A robot that loses power sinks down, and the point of its right knee may meet the floor. Protect the thigh's covers there, and the floor too. The robot weighs 21 kg with its load; allow for half of that, 103 N, on one knee.

Take the knee's axis and the seam between the thigh's two covers as datums. The covers' rear face is rounded: it lies 45 mm behind the axis at 14 mm toward the hip, and about 35 mm behind it at 17 mm past the axis. The covers reach 23 mm inboard and 27 mm outboard of the seam, and curve away toward both sides. The seam is a gap of 0.3 mm. The pad is glued to the outer cover alone, so that the two still come apart. From the front, a slot for the shank reaches to 25 mm behind the axis and must stay open. The shank folds forward, up to 150 degrees from straight; its wheel, 135 mm across, sits 240 mm from the knee. With the leg straight, the shank's own covers begin 21 mm below the axis at the rear, and reach 35 mm behind it.

Indoor floors, paths, dust. We build 2,000 robots a year.

The pad should grip, give and not mark the floor's surface with a hard edge, so it is natural rubber, pressed and cured in a two-part mould.

Seen from behind it is 31 x 28 mm with 5 mm corners. It sits on the rear of the shank's covers, from 22 to 53 mm below the knee's axis with the leg straight. On the thigh it would miss the floor when the robot sinks: the shank folds forward under the thigh, whose rear face turns up, and at full bend the pad would hang about 48 mm clear while the leg rested on its wheel and on the upper edge of the shank's covers. The pad begins 1 mm below that edge and stands 1.45 mm proud, so it lands first. It holds the edge 1.3 mm off the floor, and at full bend the thigh's covers about 5 mm. The shank's seam lies 7 mm further outboard than the thigh's, so about 22 of the pad's 28 mm lie on the shank's inner cover. It is glued to that one alone, in place of the thigh's outer cover that the brief names, and the shank's two covers still come apart. Spread over its whole face, 103 N is only 0.12 MPa. A flat floor meets it at about 8 degrees, though, so only its upper end touches: over some 4 x 20 mm that is 1.3 MPa. The rubber gives about 0.6 mm there, which still leaves the covers' edge clear.

It is 1.4 mm thick throughout and copies the shank covers' skin, with 0.05 mm for adhesive, so it lies flat without being stretched. It moves with the shank, outside the thigh: with the leg straight it clears the thigh's end by about 4 mm, and by more as the knee bends, so the shank's slot stays open.

The part in build123d (millimetres):

```python
"""Right knee pad, in the shank's frame: the origin lies on the knee's axis, and X runs down the shank.
The shank covers' seam is at Z = 117.65, and outboard is +Z. The back is toward -Y in the finished part, and toward +Y in the left pad that it is mirrored from."""

import functools
import math
from bisect import bisect
from collections import namedtuple
from itertools import accumulate
from build123d import *

SHANK = 240
PLATE = 6.35
SEAM = 0.3
FILM = 0.05
DRAFT = 1.5
RIB_DRAFT = 0.6
Drive = namedtuple("Drive", "od stator gap bore rim coils rated peak sun speed")  # N m at the motor; degrees a second at the output
LARGE = Drive(od=78, stator=70, gap=51, bore=40, rim=2, coils=20, rated=0.75, peak=2.1, sun=12, speed=860)
OUTPUT_Z = 60
Sleeve = namedtuple("Sleeve", "bore od z0 z1 seat foot rear")
HIP_SLEEVE = Sleeve(bore=LARGE.od, od=85, z0=30, z1=87, seat=44.5, foot=55, rear=44)
THIGH_SPAR_Z = HIP_SLEEVE.rear + OUTPUT_Z
HINGE_PIN = 12
HINGE_BUSH = (14, 6, 20)  # outside, length and flange
END_PLAY = 0.1
BUSH_WALL = (HINGE_BUSH[0] - HINGE_PIN) / 2
SPAR_GAP = BUSH_WALL + END_PLAY
SHANK_SPAR_Z = THIGH_SPAR_Z + PLATE + SPAR_GAP
SHANK_SEAM = SHANK_SPAR_Z + PLATE - SEAM / 2
SHANK_ROWS = [(*row, (5, 5.5), SHANK_SEAM) for row in [(8, -10, 35, 89, 129), (34, -10, 36, 88, 129), (70, -11, 33.5, 85, 129.5), (120, -15, 28, 80, 131), (140, -20, 26, 79, 133), (156, -24, 25, 78.5, 138), (172, -27, 25.5, 78, 146), (205, -33, 31.5, 77, 147), (SHANK - 4, -35, 35, 76, 147)]]
KNEE_PAD = (22, 53, 96, 124)  # X and Z, from and to; it begins just below the covers' upper edge, which would else meet the floor
KNEE_PAD_T = 1.4
CUT = Mode.SUBTRACT


def belt(circles):
    """The outline that a belt takes round circles (x, y, r), anticlockwise; it runs round the other side of those with a negative radius."""
    runs = []
    for (x0, y0, r0), (x1, y1, r1) in zip(circles, [*circles[1:], circles[0]]):
        way = math.atan2(y1 - y0, x1 - x0) - math.asin((r1 - r0) / math.hypot(x1 - x0, y1 - y0))
        runs.append([Vector(x + r * math.sin(way), y - r * math.cos(way)) for x, y, r in ((x0, y0, r0), (x1, y1, r1))])
    edges = []
    for (a, b), (c, _) in zip(runs, [*runs[1:], runs[0]]):
        edges += [Edge.make_line(a, b)] + ([Edge.make_tangent_arc(b, b - a, c)] if (c - b).length > 1e-6 else [])
    return Face(Wire(edges))


def polygon(points):
    return Face(Wire.make_polygon(points))


def corners(x0, x1, y0, y1, r):
    return [(x0 + r, y0 + r, r), (x1 - r, y0 + r, r), (x1 - r, y1 - r, r), (x0 + r, y1 - r, r)]


def rounded_box(*sizes):
    return belt(corners(*sizes))


def lean(run, angle):
    return abs(run) * math.tan(math.radians(angle))


def layer(z0, z1, on=Plane.XY):
    return prism(polygon([(-FAR, -FAR), (FAR, -FAR), (FAR, FAR), (-FAR, FAR)]), *sorted((z0, z1)), on)


def prism(face, z0, z1, on=Plane.XY):
    return Solid.extrude(on.offset(z0) * face, on.z_dir * (z1 - z0))


FRONT = Plane.XZ  # sketch x and z; its normal is -y
FAR = 500


def section(x, y0, y1, z0, z1, n, mid, slope):
    """The outline across X at x: y0 to y1 wide at height mid, z0 to z1 high. n: 2 an ellipse, 3 full, 6 nearly square; (above, below). Both halves lean in from mid by slope, the draft."""
    y, half, edges = (y0 + y1) / 2, (y1 - y0) / 2, []
    for high, power in zip((z1 - mid, z0 - mid), n):
        drawn_in = min(slope * abs(high), 0.6 * half)
        turns = [k * math.pi / 400 for k in range(401)]
        rise = [abs(math.sin(t)) ** (2 / power) if 0 < k < 400 else 0 for k, t in enumerate(turns)]
        fine = [Vector(x, y + (half - drawn_in * r) * math.copysign(abs(math.cos(t)) ** (2 / power), math.cos(t)), mid + high * r) for t, r in zip(turns, rise)]
        run = [0, *accumulate((b - a).length for a, b in zip(fine, fine[1:]))]
        spots = [(bisect(run, s := run[-1] * k / 14) - 1, s) for k in range(1, 14)]
        points = [fine[0], *(fine[i] + (fine[i + 1] - fine[i]) * ((s - run[i]) / (run[i + 1] - run[i])) for i, s in spots), fine[-1]]
        ways = [Vector(0, -drawn_in, way * high).normalized() * (run[-1] / 14) for way in (1, -1)]
        edges.append(Edge.make_spline(points, ways, parameters=list(range(15)), scale=False))
    return Wire(edges)


def rounded(s, toward, depth, how):
    """Rows that close the end s over depth, on the way to the next row: a barrel about "z", or "flat" with an edge of that radius."""
    out = []
    for f in (0.12, 0.2, 0.3, 0.4, 0.5, 0.6, 0.7, 0.8, 0.87, 0.93, 0.97, 0.99, 1):
        run = depth * (1 - math.sqrt(1 - f * f))
        x, y0, y1, z0, z1 = (a + (b - a) * run / (toward[0] - s[0]) for a, b in zip(s[:5], toward))
        (n, mid), y = s[5:], (y0 + y1) / 2
        fy, fz, edge = (f, 1 - (1 - f) ** 4 * 1.1, 0) if how == "z" else (1, 1, abs(depth) * (1 - f))
        out.append((x, y + (y0 - y) * fy + edge, y + (y1 - y) * fy - edge, mid + (z0 - mid) * fz + edge, mid + (z1 - mid) * fz - edge, n, mid))
    return out


def even(rows):
    """Rows at even steps, on curves that pass through the given ones and never overshoot them."""
    flat = [(*r[:5], *(r[5] if isinstance(r[5], tuple) else (r[5], r[5])), r[6]) for r in rows]
    steps = [math.hypot(b[0] - a[0], max(abs(v - u) for u, v in zip(a[1:5], b[1:5]))) for a, b in zip(flat, flat[1:])]
    rates = [[(v - u) / h for u, v in zip(a, b)] for a, b, h in zip(flat, flat[1:], steps)]
    slopes = [rates[0], *([2 * p * q / (p + q) if p * q > 0 else 0 for p, q in zip(a, b)] for a, b in zip(rates, rates[1:])), rates[-1]]
    out, count = [], min(max(round(sum(steps) / 10), 20), 40)
    for i in range(count):
        s, k = i * sum(steps) / (count - 1), 0
        while k < len(steps) - 1 and s > steps[k]:
            s, k = s - steps[k], k + 1
        t, h = s / steps[k], steps[k]
        r = [(1 + 2 * t) * (1 - t) ** 2 * a + t * (1 - t) ** 2 * h * p + t * t * (3 - 2 * t) * b + t * t * (t - 1) * h * q for a, b, p, q in zip(flat[k], flat[k + 1], slopes[k], slopes[k + 1])]
        out.append((*r[:5], (r[5], r[6]), r[7]))
    return out


def flowing(rows, wall=0.0, start=None, end=None, at=Plane.XY, draft=DRAFT):
    """A smooth solid along X through rows (x, y0, y1, z0, z1, n, mid). start, end: (depth, "z" or "flat") closes that end. With wall: the room inside."""
    if wall:
        slope = lambda k, i: (rows[min(k + 1, len(rows) - 1)][i] - rows[max(k - 1, 0)][i]) / (rows[min(k + 1, len(rows) - 1)][0] - rows[max(k - 1, 0)][0])
        rows = [(r[0], *(r[i] + wall * math.hypot(1, slope(k, i)) * (1 if i % 2 else -1) for i in range(1, 5)), *r[5:]) for k, r in enumerate(rows)]
    for way, how in ((1, start), (-1, end)):
        first, rest = (rows[0], rows[1:]) if way > 0 else (rows[-1], rows[-2::-1])
        run = way * (wall if how else -bool(wall)) / (rest[0][0] - first[0])
        first = (*(a + (b - a) * run for a, b in zip(first[:5], rest[0])), *first[5:])
        rows = ((rounded(first, rest[0], way * max(how[0] - wall, 1), how[1]) if how else [first]) + list(rest))[::way]
    rows = even(rows)
    near = [(rows[max(k - 1, 0)], rows[min(k + 1, len(rows) - 1)]) for k in range(len(rows))]
    steep = [min(math.hypot(1, max(abs(b[1] - a[1]), abs(b[2] - a[2])) / (b[0] - a[0])), 4) for a, b in near]
    body = Solid.make_loft([at * section(*r, lean(s, draft)) for r, s in zip(rows, steep)])
    for way, how, (x, *_, mid) in ((1, start, rows[0]), (-1, end, rows[-1])):
        if how and draft:  # the flat that closes an end leans too
            x, lip = x + way * FILM, way * lean(150, RIB_DRAFT)
            body -= at * prism(polygon([(x, mid), (x + lip, mid + 150), (x - way * 9, mid + 150), (x - way * 9, mid - 150), (x + lip, mid - 150)]), -FAR, FAR, FRONT)
    return body


Shell = namedtuple("Shell", "skin rooms beyond posts sinks slides notches", defaults=((), (), (), ()))


def moulded(shell):
    with BuildPart() as piece:
        add(shell.skin)
        add(shell.beyond + [*shell.rooms, *shell.notches] - shell.posts, mode=CUT)
        for hole in (*shell.sinks, *[steel for _, steel in shell.slides]):
            add(hole, mode=CUT)
    return piece.part


def pane(outer, inner, outline, beyond, holes=()):
    """A shell that lies on another, between two of its skins and inside an outline."""
    return Shell(outer, [inner, layer(-FAR, FAR) - outline, *holes], beyond)


@functools.cache
def shank_skin(wall=0.0):
    """Without the hollow for the thigh's end, which lies above the pad."""
    return flowing(SHANK_ROWS, wall)


def knee_pad():
    """It is glued to the shank's inner cover alone."""
    return pane(shank_skin(-FILM - KNEE_PAD_T), shank_skin(-FILM), prism(rounded_box(*KNEE_PAD, 5), -FAR, -20, FRONT), layer(-21, FAR, FRONT))


@functools.cache
def make_left_knee_pad():
    return moulded(knee_pad())


left = make_left_knee_pad()

with BuildPart() as right:
    add(left.mirror(Plane.XZ))

result = right.part
```
